This arm carries the forearm of a 500 kg palletizing robot. Origin on the shoulder axis; x runs to the elbow, y to the rear, z along the axis.

- Drive: its case seats at z = 209, pilot 335 mm, 24 M12 on a 366 mm circle. Peak 17,500 N m.
- Crank bearing: 140 x 40 mm, entering at z = -113.
- Elbow, x = 1,220: forearm hub 224 mm wide, on two 110 mm stub shafts with 168 mm flanges, put in from outside.
- Spring unit: eye 36 mm wide on a 25 mm pin, 205 mm out at 81 degrees from x, centred on z = 125; pulls 24 kN.
- A rod behind the arm, centred on z = -72, presses shoulder and elbow together with up to 128 kN.
- Turret stops are met at 45 degrees back and 101 forward; the forward one acts 203 mm from the axis.
- Forearm stops, carried by this arm: two 48 mm bumpers in front, at x = 895, met at 26 degrees between the arms, and a 50 mm buffer behind, at x = 832, met at 165.

Cables run inside. Our boring heads end at 100 mm. 200 a year.

The arm joins a wide drive face, a fork and several lugs, and has to be hollow for the cables. A cored sand casting in ductile iron gives all this in one piece.

Midway it is a closed box about 270 mm deep and 317 mm wide, with 13 mm walls. The drive's peak bends it with 17.5 million / 1.24 million = 14 MPa, and the rod's 128 kN adds 9 MPa of pressure and, as it acts off the box's centre, about 12 MPa of bending. Stiffness, not strength, sets the section. Most of the depth lies in front of the centre line, which leaves the rear to the rod.

The fork opens to 240 mm, 8 mm clear of the forearm's hub on each side. Its ears are recessed for the stub flanges. The large seats are milled small and ground, the two ear bores in one holding, so that they line up.

Two lugs hold the spring unit's pin on both sides of its eye. A wedge and a rear lug meet the turret's stops, each with a solid heel. Two 100 mm holes in the front are there for a hand to reach the cable clips, whose screws lie about 150 mm in. A bare hand needs 100 mm, so 80 mm holes would be 20 mm too small; 100 mm is also the most that the boring heads cut. Each hole takes a 100 x 10 mm rubber sealing cap. Across the hole nearer the shoulder the drive's peak bends the box with 17.5 million / 0.9 million = 19 MPa, and about three times that at the hole's edge, which is still low for ductile iron.

The model, in CadQuery:

```python
"""Lower arm."""

import math
import cadquery as cq

LOWER_ARM = 1220
J2_LIMITS = (-44, 100)
DRAFT, STOCK, LEAD_IN, EDGE_BREAK = 1.2, 4, 1, 0.5
SLIP = 0.04
PITCH = {3: 0.5, 4: 0.7, 5: 0.8, 6: 1, 8: 1.25, 10: 1.5, 12: 1.75, 16: 2, 20: 2.5, 24: 3}
TAP_DRILL = {3: 2.5, 4: 3.3, 5: 4.2, 6: 5, 8: 6.8, 10: 8.5, 12: 10.2, 16: 14, 20: 17.5, 24: 21}
RING = 486
ARM_FACE = 209
CASE_BODY = 335
CASE_THICK = 35
BALANCER_Z = 125
BALANCER_CRANK, BALANCER_ANGLE, BALANCER_PIN, BALANCER_PIN_CIRCLE = 205, 81, 25, 46
BALANCER_EYE_WIDE = 36
THRUST_GAP = 2
THRUST_FACE = 50
THRUST_PROUD = 3
STOP_BUFFER, STOP_POCKET, STOP_STROKE = (50, 40), (62, 26), 10
STOP_ANGLE, STOP_LEVER, STOP_FACE = 45, 203, -124
HUB_BEARING, HUB_FACE = (140, 40), -113  # between lower arm and crank, it keeps the drive rod's pull off the reducers
ELBOW_EAR = 190
ELBOW_GAP = 120
ELBOW_SINK = 28
ELBOW_RECESS = 176
EAR_GREASE = 90
ELBOW_GREASE_Z = 140
UP, DOWN = 1, -1
O = (0, 0)
XY, YZ, XZ = (cq.Location(cq.Plane.named(name)) for name in ("XY", "YZ", "XZ"))


def polar(r, angle, at=O):
    return at[0] + r * math.cos(math.radians(angle)), at[1] + r * math.sin(math.radians(angle))


def circle_of(d, count, first=0, at=O):
    return [polar(d / 2, first + 360 * k / count, at) for k in range(count)]


def bearing_to(a, b):
    return math.degrees(math.atan2(b[1] - a[1], b[0] - a[0]))


def oblong(x0, x1, y0, y1, r=0):
    return [(x0, y0, r), (x1, y0, r), (x1, y1, r), (x0, y1, r)]


class Round(tuple):
    """A circle (x, y, r): an outline wraps it; hollow where r is negative."""


def heading(a, b):
    """The direction of the straight that runs from one Round to the next."""
    return bearing_to(a, b) - math.degrees(math.asin(round((b[2] - a[2]) / math.dist(a[:2], b[:2]), 12)))


def outline(corners, inset=0, z=0):
    """A wire at z, anticlockwise through corners (x, y, fillet) and Rounds, drawn in by inset."""
    pegs = [c if isinstance(c, Round) else Round((c[0], c[1], 0)) for c in corners]
    ways = [heading(a, b) for a, b in zip(pegs, pegs[1:] + pegs[:1])]
    arcs = []
    for k, corner in enumerate(corners):
        come, r = ways[k - 1], corner[2]
        if isinstance(corner, Round):
            turn, centre = (ways[k] - come) % 360 - 360 * (r < 0), corner[:2]
        else:
            turn = (ways[k] - come + 180) % 360 - 180
            r = math.copysign(r, turn)
            centre = polar(r / math.cos(math.radians(turn / 2)), come + turn / 2 + 90, corner)
        arcs.append([polar(r - inset, come - 90 + turn * part, centre) for part in (0, 0.5, 1)])
    path = cq.Workplane("XY", origin=(0, 0, z)).moveTo(*arcs[0][0])
    for arc, following in zip(arcs, arcs[1:] + arcs[:1]):
        if math.dist(arc[0], arc[1]) > 1e-6:
            path = path.threePointArc(arc[1], arc[2])
        if math.dist(arc[2], following[0]) > 1e-6:
            path = path.lineTo(*following[0])
    return path.close()


def prism(corners, z0, z1, plane=XY, inset=0, edge=0):
    """An outline extruded from z0 to z1, with a radius on the edges of both ends."""
    piece = outline(corners, inset, z0).extrude(z1 - z0)
    if edge:
        piece = piece.faces("|Z").edges().fillet(edge)
    return cq.Workplane(obj=piece.val().moved(plane))


def slab(corners, z0, z1, parting, inset=0):
    """An outline that is widest at the parting and drafted toward z0 and z1."""
    levels = sorted({z0, parting, z1})
    rims = [outline(corners, inset + abs(z - parting) * math.tan(math.radians(DRAFT)), z).val() for z in levels]
    return cq.Workplane(obj=cq.Solid.makeLoft(rims, True))


def spun(profile):
    """A solid of revolution about z through (diameter, z)."""
    return cq.Workplane("XZ").polyline([(d / 2, z) for d, z in profile]).close().revolve(360, (0, 0, 0), (0, 1, 0)).val()


def turned(profile, points=(O,), plane=XY):
    piece = spun(profile)
    return cq.Workplane("XY").newObject([piece.moved(plane * cq.Location((x, y, 0))) for x, y in points])


def drum(d, z0, z1, points=(O,), plane=XY):
    return turned([(0, z0), (d, z0), (d, z1), (0, z1)], points, plane)


def boss(d, root, tip, points=(O,), plane=XY):
    """A drafted round boss, d across at its tip."""
    return turned([(0, root), (d + 2 * abs(tip - root) * math.tan(math.radians(DRAFT)), root), (d, tip), (0, tip)], points, plane)


def creases(body, over=20):
    """The edges at which two faces meet at an angle."""
    found = []
    for edge in body.Edges():
        faces = edge.ancestors(body, "Face").Faces()
        if len(faces) == 2:
            a, b = [face.normalAt(edge.positionAt(0.5)) for face in faces]
            if math.degrees(a.getAngle(b)) > over:
                found.append(edge)
    return found


def limb(side, plan, parting, edge, wall=0):
    """An arm that follows one outline from the side and another from above, drafted, with rounded edges; with wall, the room inside it."""
    piece = slab(side, parting - 260, parting + 260, parting, wall).intersect(prism(plan, -400, 400, XZ, wall))
    return piece.newObject(creases(piece.val())).fillet(edge)


def bored(side, level, section, points=(O,), plane=XY):
    """A cutter through (diameter, depth) for each point, going in from the level."""
    cutter = spun([(across, -down) for across, down in section])
    over = cq.Location((0, 0, 0), (1, 0, 0), 90 - 90 * side)
    return [cutter.moved(plane * cq.Location((x, y, level)) * over) for x, y in points]


def faced(side, level, d, points=(O,), inner=0, plane=XY):
    deep = STOCK + 1
    return bored(side, level + side * deep, [(inner, 0), (d, 0), (d, deep), (inner, deep)], points, plane)


def thrust_face(side, level, at):
    """A raised face inside a fork, cut with the flank of an end mill that comes from +y."""
    return faced(side, level, THRUST_FACE + 2, [at])


def thrust_boss(side, level, at):
    return boss(THRUST_FACE, level - side * (THRUST_PROUD + 1), level + side * STOCK, [at])


def seat(side, level, d, depth, points=(O,), plane=XY):
    return bored(side, level, [(0, 0), (d + 2 * LEAD_IN, 0), (d, LEAD_IN), (d, depth), (0, depth)], points, plane)


def sunk(side, level, d, depth, points=(O,), plane=XY):
    return bored(side, level, [(0, 0), (d, 0), (d, depth), (0, depth)], points, plane)


def rim(side, level, d, points=(O,)):
    """The chamfer round a faced boss."""
    return bored(side, level, [(d - 2 * LEAD_IN, 0), (d + 2 * LEAD_IN, 0), (d + 2 * LEAD_IN, 2 * LEAD_IN)], points)


def brim(level, corners, root):
    """The chamfer round the faced top of a drafted lug."""
    inner, foot = (level - root) * math.tan(math.radians(DRAFT)), level - 2 * LEAD_IN
    kept = cq.Solid.makeLoft([outline(corners, inner - LEAD_IN, foot).val(), outline(corners, inner + LEAD_IN, level).val()], True)
    return [outline(corners, inner - 2 * LEAD_IN, foot).extrude(2 * LEAD_IN).cut(cq.Workplane(obj=kept)).val()]


def lip(side, level, d, points=(O,)):
    """The chamfer at a pocket's mouth."""
    return bored(side, level, [(d - 2 * EDGE_BREAK, 0), (d + 2 * EDGE_BREAK, 0), (d - 2 * EDGE_BREAK, 2 * EDGE_BREAK)], points)


def drilled(side, level, d, depth, points, plane=XY):
    return bored(side, level, [(0, 0), (d, 0), (d, depth), (0, depth + 0.3 * d)], points, plane)


def stepped(side, level, d, depth, inner, beyond, points, plane):
    """A finished hole with its pilot drilled on beyond it."""
    end = depth + beyond
    return bored(side, level, [(0, 0), (d, 0), (d, depth), (inner, depth), (inner, end), (0, end + 0.3 * inner)], points, plane)


def reamed(side, level, d, depth, points, plane=XY):
    return stepped(side, level, d, depth, d - (0.5 if d > 13 else 0.2), 0.5, points, plane)


def tapped(side, level, d, depth, points, plane=XY):
    return stepped(side, level, d, depth, TAP_DRILL[d], 3 * PITCH[d], points, plane)


def radial(angle, at=O, plane=XY):
    """The plane for holes that run toward an axis from that angle; its y lies along the axis."""
    return plane * cq.Location((*at, 0)) * cq.Location((0, 0, 0), (0, 0, 1), angle) * YZ


def gauge_hole(r, angle, z, at=O):
    """One on each side of an axis. They line up at its zero, where a two-pin gauge enters both and the encoder is set"""
    return reamed(UP, r, 6, 8, [(0, z)], radial(angle, at))


def grease_port(r, angle, z, deep, at=O):
    side = radial(angle, at)
    return drilled(UP, r, 6, deep, [(0, z)], side) + tapped(UP, r, 8, 10, [(0, z)], side)


def balancer_screws(at=O):
    return circle_of(BALANCER_PIN_CIRCLE, 4, 45, at)


CLIP_BORE, CLIP_SCREW, CLIP_OUT = 22, 6, 22  # a rubber-lined P-clip, DIN 3016-1, whose eye stands that far out from its screw
CLIP_LINING = 3


def hold_at(eye, along, up):
    """A clip's place on a casting: x along the harness, z along the screw."""
    return cq.Location(cq.Plane(eye, along, up)) * cq.Location((0, -CLIP_OUT, -CLIP_BORE / 2 - CLIP_LINING))


def hold_holes(plane, bond):
    """The clip's screw hole; an earth screw may stand at x = bond."""
    holes = tapped(UP, 0, CLIP_SCREW, 2 * CLIP_SCREW, [O], plane)
    if bond:
        holes += tapped(UP, 0, 6, 12, [(bond, 0)], plane)
    return holes


def hold_rib(plane, bond, high):
    half = CLIP_SCREW + 2
    return prism(oblong(min(bond, 0) - half - 2, max(bond, 0) + half + 2, -half, half, 5), -high, 0, plane)


STOP_BACK, BACK_STOP = -24, (-234, 62)  # where the arm's own buffer lands when it leans back
PIPS = {UP: (-45, 256), DOWN: (-30, -232)}  # angle and level of the gauge holes on the turret
CASE_SCREWS = circle_of(366, 24, 7.5)
ARM_HUB, ARM_WALL, ARM_PARTING, FORK_ROOT = 165, 13, 30, 1045
ARM_FLANGE, FORK_BOSS, ARM_LUG_ROOT, ARM_LUG_FACE = 400, 194, 150, 270
ARM_SIDE = [Round((0, 0, ARM_HUB)), (170, -166, 300), (450, -205, 900), (965, -192, 300), Round((LOWER_ARM, 0, 104)),
            (1030, 54, 300), (840, 58, 1000), (620, 86, 1000), (400, 62, 250), (215, 150, 200)]
ARM_PLAN = [(-220, -113, 20), (370, -113, 400), (580, -172, 400), (780, -172, 300), (930, -186, 200), (1380, -186, 20),
            (1380, 186, 20), (970, 186, 300), (740, 145, 500), (480, 145, 500), (200, 200, 300), (-220, 200, 20)]
ARM_LUG = [(205, -135, 8), (262, -152, 12), (318, -30, 150), Round((290, 50, 40)), (225, 50, 8)]
ARM_HOLES, ARM_HOLE, ARM_STOPS = [(490, ARM_PARTING), (745, ARM_PARTING)], 100, [(895, 10), (895, -80)]  # a bare hand passes the holes
ARM_HOLDS = [(hold_at(eye, (-1, 0, 0), (0, -1, 0)), bond) for eye, bond in (((482, -55, 15), -24), ((745, -45, 24), 0))]  # under the hand holes
BALANCER_EYE = polar(BALANCER_CRANK, BALANCER_ANGLE)
ELBOW_AT = (LOWER_ARM, 0)
ELBOW_CIRCLE, ELBOW_FIRST, ELBOW_CAP_SCREWS = 142, 22.5, circle_of(185, 3, -15)
LEANT_BACK, LEANT_OVER = (cq.Location((0, 0, 0), (0, 0, 1), lean - 90) for lean in (J2_LIMITS[0] - 1, J2_LIMITS[1] + 1))  # the turret's frame when the buffers land
OPEN_STOP, OPEN_STOP_FLOOR = (832, 6), 29
CLEVIS_GAP, CLEVIS_FACE = BALANCER_EYE_WIDE / 2 + THRUST_GAP, BALANCER_Z - 54


def ear_seat(side, ear, sink, gap, recess, body, screw, screws, at):
    """A fork's ear for a flanged stub shaft under a cap."""
    return [*faced(side, ear, recess + 24, [at], recess - 14), *seat(side, ear, recess, sink, [at]),
            *seat(side, ear - side * sink, body, abs(ear) - sink - gap + 1, [at]), *tapped(side, ear - side * sink, screw, 2 * screw + 2, screws)]


def ear_core(side, ear, sink, gap, recess, body, at):
    rows = [(0, gap - 4), (body - 8, gap - 4), (body - 8, ear - sink + STOCK), (recess - 8, ear - sink + STOCK), (recess - 8, ear + 40), (0, ear + 40)]
    return turned([(d, side * z) for d, z in rows], [at])


def lower_arm_cuts():
    cuts = [
        *faced(UP, ARM_LUG_FACE, 190, [(282, 20)]), *faced(UP, ARM_LUG_FACE, 150, [(255, -95)]), *lip(UP, ARM_LUG_FACE, RING + 14),
        *brim(ARM_LUG_FACE, ARM_LUG, ARM_LUG_ROOT),
        *faced(UP, ARM_FACE, 410, inner=CASE_BODY - 14), *seat(UP, ARM_FACE, CASE_BODY, CASE_THICK + 2)]
    for s in (UP, DOWN):
        cuts += ear_seat(s, s * ELBOW_EAR, ELBOW_SINK, ELBOW_GAP, ELBOW_RECESS, 110, 10, circle_of(ELBOW_CIRCLE, 8, ELBOW_FIRST, ELBOW_AT), ELBOW_AT)
    for s in (UP, DOWN):
        cuts += thrust_face(-s, BALANCER_Z + s * CLEVIS_GAP, BALANCER_EYE)
    for plane, bond in ARM_HOLDS:
        cuts += hold_holes(plane, bond)
    cuts += tapped(UP, ELBOW_EAR, 4, 8, [(LOWER_ARM + x, y) for x, y in ELBOW_CAP_SCREWS])
    outside, width = HUB_BEARING
    cuts += faced(DOWN, HUB_FACE, 180, inner=120) + seat(DOWN, HUB_FACE, outside + SLIP, width + 2)
    for at, level in zip(ARM_HOLES, (204, 199)):
        cuts += seat(UP, level, ARM_HOLE, 17, [at], XZ)
    cuts += sunk(UP, 198, 52, 7, ARM_STOPS, XZ) + tapped(UP, 191, 10, 18, ARM_STOPS, XZ)
    cuts += tapped(UP, ARM_FACE, 12, 24, CASE_SCREWS) + tapped(UP, ARM_LUG_FACE, 20, 30, [ARM_LUG[3][:2]])
    cuts += reamed(UP, ARM_FACE, BALANCER_PIN, ARM_FACE - CLEVIS_FACE + 4, [BALANCER_EYE])
    cuts += tapped(DOWN, CLEVIS_FACE, 6, 14, balancer_screws(BALANCER_EYE))
    cuts += tapped(UP, STOP_BACK - STOP_BUFFER[1], 10, 15, [BACK_STOP], radial(0, O, LEANT_BACK))
    cuts += tapped(DOWN, -OPEN_STOP_FLOOR, 10, 18, [OPEN_STOP], XZ)
    for s in (UP, DOWN):
        cuts += grease_port(104, EAR_GREASE, s * ELBOW_GREASE_Z, 51, ELBOW_AT)
    cuts += gauge_hole(201, PIPS[UP][0] - 90, 184) + rim(UP, ARM_FACE, ARM_FLANGE)
    for s in (UP, DOWN):
        cuts += rim(s, s * ELBOW_EAR, FORK_BOSS, [ELBOW_AT])
    return cuts


def lower_arm_skin():
    clevis = [(*polar(150, BALANCER_ANGLE - 26), 0), Round((*BALANCER_EYE, 34)), (*polar(150, BALANCER_ANGLE + 26), 0)]
    p = limb(ARM_SIDE, ARM_PLAN, ARM_PARTING, 16)
    p = p.cut(prism(oblong(FORK_ROOT, 1400, -ELBOW_GAP, ELBOW_GAP, 22), -300, 300, XZ))
    p = p.union(turned([(0, 149), (380, 149), (402, 157), (ARM_FLANGE, ARM_FACE + STOCK), (0, ARM_FACE + STOCK)]))
    for side in (UP, DOWN):
        p = p.union(boss(FORK_BOSS, side * 160, side * (ELBOW_EAR + STOCK), [ELBOW_AT]))
    p = p.union(boss(170, HUB_FACE + 8, HUB_FACE - STOCK))
    p = p.union(slab(ARM_LUG, ARM_LUG_ROOT, ARM_LUG_FACE + STOCK, ARM_LUG_ROOT))
    p = p.cut(drum(RING + 14, ARM_FACE + 12, 300))
    landing = STOP_FACE + STOP_BUFFER[1] - STOP_POCKET[1]
    strike = polar(landing, STOP_ANGLE)
    p = p.union(prism([(*polar(125, STOP_ANGLE - 90, strike), 0), (*polar(STOP_LEVER + 29, STOP_ANGLE - 90, strike), 5), (140, -190, 0)], -45, 150, LEANT_OVER, edge=3))  # stop wedge
    p = p.union(prism(oblong(-STOP_LEVER - 20, 20 - STOP_LEVER, -30, 20, 5), STOP_FACE + STOP_STROKE, landing + 5, radial(STOP_ANGLE, O, LEANT_OVER)))  # its heel
    x, (y, z), heel, clear = STOP_BACK - STOP_BUFFER[1], BACK_STOP, STOP_BACK - STOP_STROKE, STOP_POCKET[0] / 2
    p = p.union(prism([(10, -158, 0), (x - 62, -92, 0), (x - 30, y - 15, 12), (x, y - 25, 3), (x, y + clear, 4), (heel, y + clear, 3), (heel, -168, 12)],
                      z - 28, z + 28, LEANT_BACK))  # rear stop lug, with a heel beside its buffer
    p = p.cut(drum(STOP_POCKET[0], -90, -OPEN_STOP_FLOOR, [OPEN_STOP], XZ))
    p = p.union(turned([(0, 184), (30, 184), (18, 199), (0, 199)], [(835, s * 130) for s in (-1, 1)], XZ))  # pips
    p = p.union(boss(20, 90, 104, [(0, s * ELBOW_GREASE_Z) for s in (UP, DOWN)], radial(EAR_GREASE, ELBOW_AT)))
    p = p.union(prism(clevis, CLEVIS_FACE, BALANCER_Z - CLEVIS_GAP - THRUST_PROUD))
    p = p.union(prism(clevis, BALANCER_Z + CLEVIS_GAP + THRUST_PROUD, 204))
    for side in (UP, DOWN):
        p = p.union(thrust_boss(-side, BALANCER_Z + side * CLEVIS_GAP, BALANCER_EYE))
    return p


def lower_arm_room():
    p = limb(ARM_SIDE, ARM_PLAN, ARM_PARTING, 8, ARM_WALL)
    p = p.cut(prism(oblong(FORK_ROOT - 22, 1400, -300, 300), -300, 300))
    p = p.cut(drum(440, 150, 300))
    p = p.cut(prism([(-120, -200, 0), (70, -200, 0), (70, -150, 0), (-120, -115, 0)], 0, 160, LEANT_BACK))  # the wall is thicker under the rear stop lug
    p = p.cut(drum(190, -300, HUB_FACE + 50))
    p = p.union(boss(128, HUB_FACE + 60, HUB_FACE - 30))
    for plane, bond in ARM_HOLDS:
        p = p.cut(hold_rib(plane, bond, 140))
    p = p.cut(drum(STOP_POCKET[0] + 2 * ARM_WALL, -90, 30 - OPEN_STOP_FLOOR, [OPEN_STOP], XZ))
    p = p.union(drum(ARM_HOLE - 2 * STOCK, 150, 260, ARM_HOLES, XZ))
    for z0, z1 in ((-10, 100), (-70, -24)):
        p = p.union(prism(oblong(-110, 26, z0, z1, 14), 1000, FORK_ROOT + 60, YZ))
    p = p.union(prism([(0, 0, 0), *[(*polar(215, a), 0) for a in (55, 110, 165, 225)]], -45, 25))  # cable slot in the hub
    p = p.union(drum(CASE_BODY - 8, ARM_FACE - CASE_THICK - 4, ARM_FACE + 40))
    for side in (UP, DOWN):
        p = p.union(ear_core(side, ELBOW_EAR, ELBOW_SINK, ELBOW_GAP, ELBOW_RECESS, 110, ELBOW_AT))
    return p


casting = lower_arm_skin().cut(lower_arm_room())

result = cq.Workplane(obj=casting.val().cut(*lower_arm_cuts()).clean())
```
